The upper half of a pet ball needs a hard shell beneath its silicone. It screws off by hand. Datum: ball centre, z toward this half's pole.

- Lower half: neck of radius 33.8, top at z = 10, with three turns of right-hand thread: pitch 2.5, crest radius 34.7, ridge 1.5 mm wide at the root and 0.5 at the crest, first ridge at z = 1.3. Its flange, at z = 0, stops this part out to radius 38, where a seal lip wipes it.
- A drive box turns inside, its corners within 34 mm of the ball's centre, face at z = 29, with an 8 mm collar up to 30.7, its top edge chamfered 0.9 mm. Its 4 mm pin runs in a brass bush, 6.4 mm across with a 7.6 mm flange, from z = 31.2 to 36.1, which this part holds. On closing, the pin may be 3 mm off centre.
- Silicone brings the outside to radius 40 and must hold at the pole. Light from inside must show in a band round the ball.
- Loads: 300 N on a 5 mm tooth; 220 N sideways on the bush.
- 200,000 a year.

Milky PC spreads the light and takes the bite, and injection moulding lets the bush be moulded in, gripped under its flange.

The dome runs from radius 35.6 to 38, 2.4 mm thick. The internal thread has its root at radius 34.9, 0.2 mm clear of the neck's crest. It goes on for three and a half turns and runs out into the dome, so that the mould's threaded core can unscrew. At the end of the neck's thread the wall is down to 1.9 mm, the thinnest place in the dome except over the brass bush, and the one where a bite of 300 N is most in doubt. The rim's outer edge is chamfered to open the seal lip.

A boss hangs from the pole round the bush. Its mouth is a funnel 10.8 mm wide, which catches a pin 3 mm aside. The boss ends at z = 29.4, so in a fall toward this pole the box lands on its rim after 0.4 mm.

Outside, an unbroken rib 5 mm wide stands flush at radius 40 as the light band. Ten holes round the pole, widening inward, lock the silicone cap.

CAD program (CadQuery, mm):

```python
"""Upper liner."""

import math
import cadquery as cq

BALL_R = 40
LINER_R, ROOM_R = 38, 35.6  # under a tooth of 5 mm this wall first yields at 430 N
DRAFT = 1
BAND_LATITUDES = (38.9, 46.1)
LUGS = 10
LUG_CIRCLE_R = 22
LUG_STEM = 3
NECK_R = 33.8
NECK_TOP = 10
PITCH, THREAD_DEPTH, THREAD_BASE, THREAD_CREST = 2.5, 0.9, 1.5, 0.5  # right-hand trapezoid thread
THREAD_START, NECK_TURNS, SKIRT_TURNS = 1.3, 3, 3.5  # the skirt's thread runs out into the dome, so that its core unscrews
THREAD_PLAY, FLANK_PLAY = 0.2, 0.06
SEAT_MOUTH, SEAT_D, FUNNEL_D = 29.4, 12.8, 10.8  # the funnel catches a pin that stands 4 aside; in a fall the box lands on its rim
BUSH_AT, PIN_TIP = 31.2, 35
BUSH_D = 6.4
BUSH_FLOOR = 1.1
BUSH_FLANGE_D = 7.6
BUSH_FLANGE = 1.5
PLAY, LEAD_IN = 0.2, 0.5  # running play of moulded seats, and their chamfers
FIT = 0.1


def tan(degrees):
    return math.tan(math.radians(degrees))


def other_leg(radius, leg):
    return math.sqrt(radius ** 2 - leg ** 2)


def turned(outline):
    """A solid of revolution about z from (radius, height) corners."""
    return cq.Workplane("XZ").polyline(outline).close().revolve(360, (0, 0, 0), (0, 1, 0))


def dome(radius):
    """The upper half of a sphere."""
    return cq.Workplane("XY").sphere(radius, angle1=0)


def band_edges():
    """Radius and height of the light band's outer and inner edge."""
    return [(BALL_R * math.cos(math.radians(a)), BALL_R * math.sin(math.radians(a))) for a in BAND_LATITUDES]


def band_flanks():
    """The drafted ring whose share of the shell is the light band."""
    (outer, low), (inner, high) = band_edges()
    return turned([(outer + low * tan(DRAFT), 0), (outer - (BALL_R - low) * tan(DRAFT), BALL_R),
                   (inner + (BALL_R - high) * tan(DRAFT), BALL_R), (inner - high * tan(DRAFT), 0)])


def light_band():
    """The liner's unbroken rib that stands flush with the skin."""
    return dome(BALL_R).cut(dome(LINER_R - 1)).intersect(band_flanks())


def lug_holes():
    """They widen inward, so that the stems dovetail in them."""
    middle, reach = other_leg(ROOM_R + 1, LUG_CIRCLE_R), 8
    post = cq.Solid.makeCone(LUG_STEM / 2 + reach * tan(DRAFT), LUG_STEM / 2 - reach * tan(DRAFT), 2 * reach)
    return (
        cq.Workplane("XY", origin=(0, 0, middle - reach))
        .polarArray(LUG_CIRCLE_R, 180 / LUGS, 360, LUGS)
        .eachpoint(lambda loc: post.moved(loc), True, combine=True)
    )


def thread(root, crest, start, turns):
    """The shell's thread in half turns, from a root radius to a crest radius, the first at that height on +x."""
    sunk = root + math.copysign(0.3, root - crest)
    path = cq.Wire.makeHelix(PITCH, PITCH / 2, root, center=cq.Vector(0, 0, start))
    turn = (
        cq.Workplane("XZ")
        .polyline([(sunk, start - THREAD_BASE / 2), (root, start - THREAD_BASE / 2), (crest, start - THREAD_CREST / 2),
                   (crest, start + THREAD_CREST / 2), (root, start + THREAD_BASE / 2), (sunk, start + THREAD_BASE / 2)])
        .close()
        .sweep(path, isFrenet=True)
        .val()
    )
    return cq.Workplane("XY").newObject(
        [turn.moved(cq.Location((0, 0, k * PITCH / 2), (0, 0, 1), 180 * k)) for k in range(round(2 * turns))]
    )


SKIRT_R = NECK_R + THREAD_DEPTH + THREAD_PLAY
FLANK_SLOPE = (THREAD_BASE - THREAD_CREST) / 2 / THREAD_DEPTH
SKIRT_START = THREAD_START + PITCH - THREAD_BASE + (SKIRT_R - NECK_R) * FLANK_SLOPE - FLANK_PLAY  # its flank bears under the neck's


def bush_outside():
    """Radius and height from the bush's mouth round to its closed end; the liner grips it under the flange."""
    body, flange, top = BUSH_D / 2, BUSH_FLANGE_D / 2, PIN_TIP + BUSH_FLOOR - BUSH_AT
    return [(body, 0), (body, top - BUSH_FLANGE - PLAY), (body + PLAY, top - BUSH_FLANGE), (flange - PLAY, top - BUSH_FLANGE),
            (flange, top - BUSH_FLANGE + PLAY), (flange, top - PLAY), (flange - PLAY, top), (0, top)]


def upper_room():
    """The inside of the upper liner, before its thread; the boss with funnel and bush hangs from the pole."""
    top, blend = THREAD_START + NECK_TURNS * PITCH + THREAD_CREST, NECK_TOP + 1
    mouth = SKIRT_R + top * tan(DRAFT)
    seat = SEAT_D / 2
    socket = [(r, BUSH_AT + z) for r, z in bush_outside()]
    eaves, crown = (other_leg(ROOM_R, blend), blend), (seat + 1, other_leg(ROOM_R, seat + 1))
    halfway = (ROOM_R * math.cos(math.radians(45)), ROOM_R * math.sin(math.radians(45)))
    return (
        cq.Workplane("XZ")
        .polyline([crown, (seat, crown[1] - 1), (seat - FIT, SEAT_MOUTH), (FUNNEL_D / 2, SEAT_MOUTH), *socket,
                   (0, 0), (mouth + LEAD_IN, 0), (mouth, LEAD_IN), (SKIRT_R, top), eaves])
        .threePointArc(halfway, crown)
        .close()
        .revolve(360, (0, 0, 0), (0, 1, 0))
    )


def make_upper_liner():
    return (
        dome(LINER_R)
        .faces("<Z").edges().chamfer(LEAD_IN)  # it opens the seal lip
        .union(light_band())
        .cut(upper_room())
        .cut(lug_holes())
        .union(thread(SKIRT_R, SKIRT_R - THREAD_DEPTH, SKIRT_START, SKIRT_TURNS))
    )


result = make_upper_liner()
```
